Where a tail boom ends, a fin begins. Design the piece that joins them, 200 a year, ideally the same for left and right.

Datum: the centre of the boom collar's rear face; y aft, x along the fin's span. The collar is 36 mm across, bevelled to 34 mm at that face. From the collar a metal spigot, 27 mm across and 50 mm long, points aft and is bonded in. A 12 mm carbon tube, the fin's spar, runs along x at y 113, from 10 mm below the boom's axis upward.

The fin's skins, 1 mm thick, start at x 26. There the section is symmetric, about 10% thick, with its leading edge at y 15 and a chord of 313 mm. From x 26 upward its first 14 mm are a separate nose strip with closed ends, onto which the skins are glued. The rudder swings above x 27.5, behind y 253. The fin's rear web stands at y 238.

Two 2.5 mm leads come out of the spigot and go up the fin. Loads: 60 N sideways at x 190, and 77 N along the fin. It sits in the open air.

It has to blend a round boom into a thin fin, hold two tubes at right angles and stay light at the tail. That is a hollow shape no simple tool would release, so it is sintered in PA12.

The socket is 27.2 mm in diameter and 50 mm deep. The side load twists it with 60 N × 190 mm = 11.4 N·m, which puts about 0.2 MPa on the glue. The wall is left thick there; behind it the streamlined body thins to 1.2 mm. A 24 mm hole at the socket's end lets the leads through.

The carbon tube sits in a 16 mm boss, tied to the shell by a thin web. At the top a rim 8 mm high steps inward, so the skins slip over it and finish flush. It begins behind the nose strip and stops short of the rear web. The open rim and the socket also let the powder out.

Everything is symmetric about the fin's plane, so one piece serves both sides.

The part in CadQuery (millimetres):

```python
"""Fin root. The streamlined socket at the boom's end; the same piece serves both fins.
y counts from the wing's leading edge: the brief's datum lies at x 0, y 1311, z 0."""

import math
import cadquery as cq

BOND = 0.1
SKIN = 1
NOSE_LIP = 14  # plywood can't take the leading edge's curve: the skins begin on the lips of a sintered strip
SINTER_WALL = 1.2
SPIGOT, SPIGOT_NOSE = 8, NOSE_LIP + 2 * BOND  # how far the rim reaches into the skins, and how far behind the leading edge it begins
BOOM_BORE = 27
BOOM_END = 1298
COLLAR_L = 13
FERRULE_TAIL = 50
FERRULE_BORE = 24
FIN_SPAN = 388
FIN_FOOT = 26
FIN_LEAD = 1321
FIN_CHORD = 314
STAB_LEAD = 1392
STAB_CHORD = 299
FIN_ROOT = [(BOOM_END + COLLAR_L + BOND, 17, -17, 17, 0, 2, 2), (1340, 17.5, -17.5, 23, 0, 2, 2), (1400, 19, -18, 23, 0, 2, 2), (1500, 18.5, -18, 19, 0, 2, 2),
            (1575, 14, -18, 18, 0, 2, 2), (1618, 8, -11, 18, 3, 2, 2), (1641, 3, 4, 18, 11, 2, 2)]
TAIL_HINGE = 0.76
FIN_TUBE_Y = 1424
FIN_TUBE_D = 12


def sin(a):
    return math.sin(math.radians(a))


def cos(a):
    return math.cos(math.radians(a))


def solve(f, low, high):
    """Where the rising function f passes zero."""
    for _ in range(32):
        mid = (low + high) / 2
        low, high = (mid, high) if f(mid) < 0 else (low, mid)
    return mid


def steps(a, b, count):
    return [a + (b - a) * k / count for k in range(count + 1)]


def row_at(rows, y):
    """The row at station y, on curves that pass through the given rows and never overshoot them."""
    k = max([0] + [i for i in range(len(rows) - 1) if rows[i][0] <= y])
    rate = lambda i, j: (rows[i + 1][j] - rows[i][j]) / (rows[i + 1][0] - rows[i][0])

    def slope(i, j):
        if i in (0, len(rows) - 1):
            return rate(min(i, len(rows) - 2), j)
        p, q = rate(i - 1, j), rate(i, j)
        return 2 * p * q / (p + q) if p * q > 0 else 0

    h = rows[k + 1][0] - rows[k][0]
    t = (y - rows[k][0]) / h
    return [(1 + 2 * t) * (1 - t) ** 2 * rows[k][j] + t * (1 - t) ** 2 * h * slope(k, j) + t * t * (3 - 2 * t) * rows[k + 1][j]
            + t * t * (t - 1) * h * slope(k + 1, j) for j in range(1, len(rows[0]))]


class Hull:
    """A smooth body along y through rows. Round a section, angle 0 points along x and 90 along z, to the crown."""

    def __init__(self, rows, count=32):
        self.rows, self.count = rows, count

    def outer(self, y, angle):
        half, keel, crown, mid, below, above = row_at(self.rows, y)
        high, n = (crown - mid, above) if sin(angle) > 0 else (mid - keel, below)
        r = (abs(cos(angle)) ** n + abs(sin(angle)) ** n) ** (-1 / n)
        return cq.Vector(half * r * cos(angle), y, mid + high * r * sin(angle))

    def normal(self, y, angle):
        return (self.outer(y + 0.1, angle) - self.outer(y - 0.1, angle)).cross(self.outer(y, angle + 0.2) - self.outer(y, angle - 0.2)).normalized()

    def point(self, y, angle, wall=0):
        """The point at station y that lies wall inside the surface."""
        n = self.normal(y, angle)
        return self.outer(y, angle) - cq.Vector(n.x, 0, n.z) * (wall / (1 - n.y ** 2))

    def section(self, y, wall=0):
        points = [self.point(y, 225 + 360 * k / self.count, wall) for k in range(self.count)]
        return cq.Wire.assembleEdges([cq.Edge.makeSpline(points, periodic=True, parameters=list(range(self.count + 1)))])

    def solid(self, wall=0, start=None, end=None, count=14):
        """The body, or with wall the room inside it."""
        return cq.Solid.makeLoft([self.section(y, wall) for y in steps(start or self.rows[0][0], end or self.rows[-1][0], count)])


def slab(x0, x1, y0, y1, z0, z1):
    return cq.Workplane(origin=(x0, y0, z0)).box(x1 - x0, y1 - y0, z1 - z0, centered=False)


def spline(points):
    return cq.Edge.makeSpline(points, parameters=list(range(len(points))))


def closed(a, b):
    """Two splines, joined by a line at each end where they don't meet."""
    nose = [cq.Edge.makeLine(b[0], a[0])] if (a[0] - b[0]).Length > 1e-4 else []
    return cq.Wire.assembleEdges([spline(a), cq.Edge.makeLine(a[-1], b[-1]), spline(b[::-1]), *nose])


class Panel:
    """A straight-tapered lifting surface: x along the span, y aft, z toward the hinged skin."""

    def __init__(self, span, lead, chord, shape, hinge=1):
        self.span, self.leads, self.chords, self.shape, self.hinge = span, lead, chord, shape, hinge

    def lead(self, x):
        return self.leads[0] + (self.leads[1] - self.leads[0]) * x / self.span

    def chord(self, x):
        return self.chords[0] + (self.chords[1] - self.chords[0]) * x / self.span

    def hinge_y(self, x):
        return self.lead(x) + self.hinge * self.chord(x)

    def flat(self, x, s, side, wall=0):
        """(y, z) of the upper (side 1) or lower (-1) surface at share s * s of the chord, wall inside it."""
        c = self.chord(x)
        outer = lambda v: complex(c * v * v, c * self.shape(v, side) + SKIN * v * v)
        run = outer(min(s + 1e-4, 1)) - outer(max(s - 1e-4, 0)) if s else 1j
        p = outer(s) - 1j * wall * run / abs(run)
        return self.lead(x) + p.real, side * p.imag

    def share(self, x, y, side, wall=0):
        return solve(lambda s: self.flat(x, s, side, wall)[0] - y, 0, 1)

    def curve(self, x, side, wall=0, front=None, rear=None):
        a, b = self.share(x, front, side, wall) if front else 0, self.share(x, rear, side, wall) if rear else 1
        return [cq.Vector(x, *self.flat(x, s, side, wall)) for s in steps(a, b, 20)]

    def ends(self, x, nose, rear):
        return nose and self.lead(x) + nose, rear and self.hinge_y(x) + rear

    def solid(self, x0, x1, wall=0, nose=None, rear=None):
        """The body from x0 to x1; nose counts from the leading edge, rear from the hinge line."""
        section = lambda x: closed(*[self.curve(x, side, wall, *self.ends(x, nose, rear)) for side in (1, -1)])
        return cq.Solid.makeLoft([section(x0), section(x1)], True)


def tail_shape(s, side):
    """Symmetric, 10% thick."""
    return 0.128 * s * (1 - s * s) * (1 + 0.1 * s * s)


FIN = Panel(FIN_SPAN, (FIN_LEAD, STAB_LEAD), (FIN_CHORD, STAB_CHORD), tail_shape, TAIL_HINGE)
LINING = SKIN + BOND
FIN_TUBE_START = -10
REAR_WEB_AT = -15  # from the hinge line

hull, upright = Hull(FIN_ROOT, count=24), cq.Location((0, 0, 0), (0, 1, 0), 90)
boss = (
    cq.Workplane("YZ", origin=(-30, FIN_TUBE_Y, 0))
    .circle((FIN_TUBE_D + 4) / 2)
    .extrude(70)
    .union(slab(-30, 40, FIN_TUBE_Y - 0.7, FIN_TUBE_Y + 0.7, -25, 25))  # and its web
)
sleeve = slab(-20, BOOM_BORE / 2 + 2, BOOM_END, BOOM_END + COLLAR_L + FERRULE_TAIL + 3, -20, 20)

hull_room = cq.Workplane(
    obj=hull.solid(SINTER_WALL, BOOM_END + COLLAR_L + FERRULE_TAIL + 2, 1622).moved(upright)
).cut(boss)
fin_room = cq.Workplane(
    obj=FIN.solid(6, FIN_FOOT + SPIGOT + 1, LINING + SINTER_WALL, nose=SPIGOT_NOSE + 3, rear=REAR_WEB_AT - 5)
).cut(boss).cut(sleeve)

boom_end = cq.Workplane("XZ", origin=(0, BOOM_END, 0))
boom_bore = boom_end.circle((BOOM_BORE + 0.2) / 2).extrude(-(COLLAR_L + FERRULE_TAIL + 0.5))
ferrule_bore = boom_end.circle(FERRULE_BORE / 2).extrude(-(COLLAR_L + FERRULE_TAIL + 5))
tube_bore = cq.Workplane("YZ", origin=(FIN_TUBE_START, FIN_TUBE_Y, 0)).circle((FIN_TUBE_D + 0.2) / 2).extrude(60)

root = (
    cq.Workplane(obj=hull.solid().moved(upright))
    .union(cq.Workplane(obj=FIN.solid(8, FIN_FOOT)))
    .union(cq.Workplane(obj=FIN.solid(FIN_FOOT, FIN_FOOT + SPIGOT, LINING + BOND, nose=SPIGOT_NOSE, rear=REAR_WEB_AT - 3)))
    .cut(hull_room)
    .cut(fin_room)
    .cut(boom_bore)
    .cut(ferrule_bore)
    .cut(tube_bore)
)

result = root
```
